- Protects the emitter of a safety light curtain from knocks at the front corner of a machine.
- Datum: X from the machine's left face, Z from the floor.
- Corner post: 50 mm square steel tube, X 0 to 50, 3 mm wall, with M5 threads in its front face at X 25, Z 843, 1,058 and 1,273.
- Emitter: on the post's right side, X 50 to 78, Z 834 to 1,290 with its feet. Its front is 1 mm behind the post's front face, and it shines to the right.
- Keep left of X 86, where other parts begin, and below a beam at Z 1,300.
- A knock of 100 N must not reach the emitter. Five a year.

Since the emitter's front lies 1 mm behind the post's face, a flat plate on that face covers it without a bend. The plate is 3 mm S235, laser cut and powder coated.

A strip from X 50 to 80 and Z 821 to 1,295 covers the emitter and its feet and stays 6 mm short of the parts at X 86. Three tabs, 44 high, reach across the post to the threads. Between tabs the strip spans 171 mm. A 100 N knock there bends it 100 x 171³ / (192 x 210,000 x 67.5) = 0.18 mm. Twist at the free outer edge adds roughly as much, which still stays inside the 1 mm gap.

Each tab has a slot 24 long and 5.5 wide, so the shield can be shifted sideways before the M5 screws are tightened. A narrower upright slot crosses it.

The part in OpenSCAD (millimetres):

```openscad
// Curtain shield, drawn flat. X runs from the machine's left face. Y points up from the middle thread, 1,058 above the floor, and Z forward from the post's front face.

$fn = 96;

POST = 50;
CAP = 3;
MID = POST / 2;
SHIELD_W = 80;
SHIELD_TABS = [843, 1058, 1273];
SHIELD_TAB_H = 44;
M5_CLEAR = 5.5;

tabs = [for (z = SHIELD_TABS) [MID, z - SHIELD_TABS[1]]];

// Slot along x, centred, with its overall length
module slot(length, width) {
    hull()
        for (side = [-1, 1])
            translate([side * (length - width) / 2, 0])
                circle(d = width);
}

linear_extrude(height = CAP)
    difference() {
        union() {
            translate([(POST + SHIELD_W) / 2, 0])
                square([SHIELD_W - POST, SHIELD_TABS[2] - SHIELD_TABS[0] + SHIELD_TAB_H], center = true);
            for (t = tabs)
                translate(t)
                    square([POST, SHIELD_TAB_H], center = true);
        }
        for (t = tabs)
            translate(t) {
                slot(24, M5_CLEAR);
                rotate(90)
                    slot(18, M5_CLEAR - 2.5);
            }
    }
```
